Right-hand driving propeller for a twin-motor toy airplane of 45 g at most. It pulls, and turns clockwise seen from behind.

It goes on a plain 1 mm motor shaft that stands 5 mm out of the motor's front face; a bearing boss takes up the first 0.5 mm. The wing's leading edge begins 2.3 mm behind that face, and the fuselage side is 37.8 mm from the shaft's axis. The motor has no gearing. It gives 0.7 mN·m at 26,000 rpm and 1.5 mN·m at stall, and we hope for about 14 g of thrust, with the airplane flying at 6 m/s.

It will hit grass and fingers, and must push on without glue or tools beyond a hand press. 100,000 a year.

PP bends on a knock where a stiffer plastic would snap, and it moulds in one shot, blades and hub together.

The motor sets the diameter. At 46 mm the torque is about 0.7 mN·m; since it grows with the fifth power, 55 mm would ask for 1.7 mN·m at the same speed, more than stall. The blades are set for about 25 mm of advance a turn at 14 mm radius: 433 turns/s × 0.025 m = 11 m/s, comfortably above 6 m/s. They are widest there, 7.4 mm as seen from the front. The section has a round nose, a 0.95 mm crest and a 0.2 mm trailing edge.

The hub is 4 mm across and 3.6 mm long. Its blind bore, 0.95 mm by 2.8 mm deep, presses on the 1 mm shaft. At stall it must hold 1.5 N·mm / 0.5 mm = 3 N of friction. The thrust is to be tested.

The part in CadQuery (millimetres):

```python
"""Right propeller. Turns clockwise, seen from behind.

The origin lies on the shaft's axis at the hub's rear face, 2.3 mm ahead of the motor's front face; z points forward.
"""

import math
import cadquery as cq

SIDES = (1, -1)  # leading edge, trailing edge
BLADE = [(1.2, 2, 1.3), (3, 2.8, 1.5), (6, 4.6, 1.9), (10, 6.4, 2.1), (14, 7.4, 2.1), (18, 7.2, 1.75), (20.5, 6, 1.3), (22.2, 4, 0.8), (23, 1.6, 0.3)]
BLADE_T, BLADE_EDGE = 0.95, 0.2  # at the crest and at the trailing edge
BLADE_FOIL = [(0.04, 0.38, -0.2), (0.15, 0.69, -0.22), (0.38, 0.8, -0.2), (0.65, 0.74, -0.19), (0.85, 0.48, -0.18)]
BLADE_TIP = (0.85, 0.55)  # share of the thickness at the last two radii
HUB_D = 4
HUB_L = 3.6
HUB_BORE = 0.95
HUB_GRIP = 2.8
BLADE_UP = 1.5


def blade(rows, crest, tip, up, hand):
    """A twisted blade along +x: a round nose, a flat face, and an arched back that runs out to a thin edge. With hand 1 it leads at +y."""
    sections = []
    for (radius, chord, rise), share in zip(rows, [1] * (len(rows) - len(tip)) + list(tip)):
        lead, trail = [cq.Vector(radius, way * hand * chord / 2, up + way * rise / 2) for way in SIDES]
        high, thick = cq.Vector(0, 0, math.hypot(1, rise / chord)), share * crest
        back, face = [
            [lead + (trail - lead) * row[0] + high * (thick * row[k]) for row in BLADE_FOIL] + [trail + high * (way * BLADE_EDGE / 2)]
            for k, way in ((1, 1), (2, -1))
        ]
        steps = [0.0, *(math.sqrt(row[0]) for row in BLADE_FOIL), 1.0]
        skins = [
            cq.Edge.makeSpline(
                [lead, *skin],
                tangents=[high * (thick * nose), (skin[-1] - skin[-2]) * (1 / (1 - steps[-2]))],
                parameters=steps,
                scale=False,
            )
            for skin, nose in ((back, 1.8), (face, -1.2))
        ]
        sections.append(cq.Wire.assembleEdges([skins[0], cq.Edge.makeLine(back[-1], face[-1]), skins[1]]))
    return cq.Workplane(obj=cq.Solid.makeLoft(sections))


hand = 1

right_blade = blade(BLADE, BLADE_T, BLADE_TIP, BLADE_UP, hand)

rotor = (
    cq.Workplane("XY")
    .circle(HUB_D / 2)
    .extrude(HUB_L)
    .faces(">Z")
    .edges()
    .fillet(0.9)
    .union(right_blade)
    .union(right_blade.rotate((0, 0, 0), (0, 0, 1), 180))
)

# press fit on the 1 mm shaft
rotor = rotor.cut(cq.Workplane("XY").circle(HUB_BORE / 2).extrude(HUB_GRIP))
rotor = rotor.faces("<Z").edges(cq.selectors.RadiusNthSelector(0)).chamfer(0.3)

result = rotor
```
